The sonar electronics of a mobile robot sit in an open sheet-metal tray. It needs a removable closure for its front and top that also serves as the operator's panel. Datum: the middle of the tray's underside.

- The tray is 156 mm wide. Its side walls end 118.2 mm up.
- Front lip: outer face 108.5 mm ahead, M4 nuts 10.5 mm up at +-42 mm.
- Rear flange: top face 118.5 mm up, reaching 126 mm back, M4 nuts 118 mm back at +-42 mm.
- A ring hangs 129 mm up, so the closure must leave forward.
- On the front: three 15-pole sockets (body 26 x 9 mm, M3 screws 33.3 mm apart), a lamp and a button with 12 mm necks.
- Twelve thin sonar leads enter from above at 75 mm ahead and twelve more at 75 mm behind, each bundle in a bush for a 20 mm hole.

Make 60 a year.

Only two faces are open, so one sheet with one bend closes both. I use 1.5 mm 5052 aluminium, which bends without cracking and is light. All the openings are laser-cut in the flat.

The front leaf starts 0.5 mm above the tray's underside and lies on the lip. The top leaf lies on the rear flange at 118.5 mm, which leaves 0.3 mm over the side walls, so it does not rock on them. Its upper face is at 120 mm, 9 mm below the ring. With no rear or side leaf to catch, the hood slides straight forward once four M4 screws are out. Its leads cannot be unplugged first, for their plugs are on the boards under it. To bare the tray it must come 126 + 108.5 = 234.5 mm forward, and a sonar lead can need twice that, 469 mm, as it runs out to its bush and back. So each sonar lead needs 500 mm of slack, tied up above the hood, and each lead of the sockets, lamp and button 250 mm. They are unplugged with the hood drawn forward, and the sonar leads then pulled out through their bushes one by one.

The width is 156 mm, flush with the tray.

The sockets sit one above another on the centreline, in openings with 0.3 mm of play all round. Lamp and button take 12.3 mm holes higher up, to either side. Two 20 mm holes in the top leaf take the bushes, one for each bundle of leads.

The part in build123d (millimetres):

```python
"""Cage hood."""

from typing import NamedTuple
from build123d import *

TRIPOD = 6.35  # 1/4-20 UNC, the camera thread of ISO 1222
PITCH = {3: 0.5, 4: 0.7, 5: 0.8, 6: 1, 8: 1.25, TRIPOD: 1.27}  # ISO 261 coarse threads
TAP_DRILL = {3: 2.5, 4: 3.3, 5: 4.2, 6: 5, 8: 6.8, TRIPOD: 5.1}
CLEAR = {3: 3.4, 4: 4.5, 5: 5.5, 6: 6.6, 8: 9, TRIPOD: 7}  # ISO 273, medium
CAP_HEAD = {3: 5.5, 4: 7, 5: 8.5, 6: 10, 8: 13}  # ISO 4762
SUNK_HEAD = 2.24  # ISO 10642, times the thread
GROMMET_HOLE = 20
CAGE = (156, 220, 120)
CAGE_T = 1.5
HOOD_SCREW_X = 42
HOOD_SCREW_Z = 10.5
HOOD_LEAD_Y = 75
CAGE_FLANGE = 16
SOCKET_ROWS, SOCKET, SOCKET_PITCH = (26, 41, 68), (26, 9), 33.3  # DA-15 sockets
LAMP_AT, BUTTON_AT, PANEL_HOLE = (-30, 92), (62, 76), 12


class Holes(NamedTuple):
    """Like holes: their mouths, the way the tool goes, diameter or thread, and depth."""

    spots: list
    way: tuple
    d: float
    depth: float
    kind: str = "drill"
    blind: bool = False
    sink: float = 0
    recess: tuple = (0, 0)


DOWN = (0, 0, -1)
NORTH = (0, 1, 0)


def clearance(size, spots, way, depth, sunk=False, recess=0):
    return Holes(spots, way, CLEAR[size], depth, sink=SUNK_HEAD * size * sunk, recess=(CAP_HEAD[size] + 1, recess) if recess else (0, 0))


HOOD_HOLES = [clearance(4, [(i * HOOD_SCREW_X, -CAGE[1] / 2, HOOD_SCREW_Z) for i in (-1, 1)], NORTH, CAGE_T),
              clearance(4, [(i * HOOD_SCREW_X, (CAGE[1] + CAGE_FLANGE) / 2, CAGE[2]) for i in (-1, 1)], DOWN, CAGE_T)]
HOOD_SOCKET_HOLES = Holes([(i * SOCKET_PITCH / 2, -CAGE[1] / 2, z) for z in SOCKET_ROWS for i in (-1, 1)], NORTH, 3.2, CAGE_T)
HOOD_PANEL_HOLES = Holes([(x, -CAGE[1] / 2, z) for x, z in (LAMP_AT, BUTTON_AT)], NORTH, PANEL_HOLE + 0.3, CAGE_T)
HOOD_LEAD_HOLES = Holes([(0, j * HOOD_LEAD_Y, CAGE[2]) for j in (-1, 1)], DOWN, GROMMET_HOLE, CAGE_T)
POINT = 0.3  # height of a 118 degree drill point, in diameters


def facing(spot, way):
    """A place whose z points the given way."""
    return Plane(spot, z_dir=way).location


def core(holes):
    """Diameter and depth of the drill that goes ahead of a tap or a reamer."""
    if holes.kind == "tap":
        return TAP_DRILL[holes.d], holes.depth + 2 * PITCH[holes.d] * holes.blind
    if holes.kind == "ream":
        return round(holes.d - 0.2, 1), holes.depth + 0.8 * holes.blind
    return holes.d, holes.depth


def turned(*outline, mode=Mode.ADD):
    """Revolves an outline of (radius, z) about the z axis."""
    with BuildSketch(Plane.XZ) as half:
        Polygon(*outline, align=None)
    revolve(half.sketch, Axis.Z, mode=mode)


def drill(*patterns):
    """Cuts hole patterns, with their countersinks, counterbores and drill points."""
    for holes in patterns:
        r, (pilot, deep), over = holes.d / 2, core(holes), 0 if holes.blind else 0.01
        mouth = [(r, 0.01)]
        if holes.sink:
            mouth = [(holes.sink / 2 + 1.2, 1.2), (r, r - holes.sink / 2)]
        elif holes.recess[1]:
            mouth = [(holes.recess[0] / 2, 0.01), (holes.recess[0] / 2, -holes.recess[1]), (r, -holes.recess[1])]
        end = [(pilot / 2, -holes.depth), (pilot / 2, -deep)] * (holes.blind and pilot < holes.d) + [(0, -deep - POINT * pilot * holes.blind - over)]
        with BuildPart() as tool:
            turned((0, mouth[0][1]), *mouth, (r, -holes.depth - over), *end)
        add([facing(p, -Vector(holes.way)) * tool.part for p in holes.spots], mode=Mode.SUBTRACT)


def folded(line, t, width, plane=Plane.XZ, radius=None):
    """A strip of sheet bent along its middle line, with an inner radius of one thickness."""
    with BuildSketch(plane) as section:
        with BuildLine():
            FilletPolyline(*line, radius=(radius or t) + t / 2)
        trace(line_width=t)
    extrude(section.sketch, amount=width / 2, both=True)


CAGE_TAIL_Y = CAGE[1] / 2 + CAGE_FLANGE
HOOD_LINE = [((CAGE_T - CAGE[1]) / 2, 0.5), ((CAGE_T - CAGE[1]) / 2, CAGE[2] - CAGE_T / 2), (CAGE_TAIL_Y, CAGE[2] - CAGE_T / 2)]

with BuildPart() as hood:
    folded(HOOD_LINE, CAGE_T, CAGE[0], Plane.YZ)
    with BuildSketch(Plane.XZ.offset(CAGE[1] / 2)):
        with Locations(*((0, z) for z in SOCKET_ROWS)):
            RectangleRounded(SOCKET[0] + 0.6, SOCKET[1] + 0.6, 2)
    extrude(amount=-CAGE_T, mode=Mode.SUBTRACT)
    drill(*HOOD_HOLES, HOOD_SOCKET_HOLES, HOOD_PANEL_HOLES, HOOD_LEAD_HOLES)

result = hood.part
```
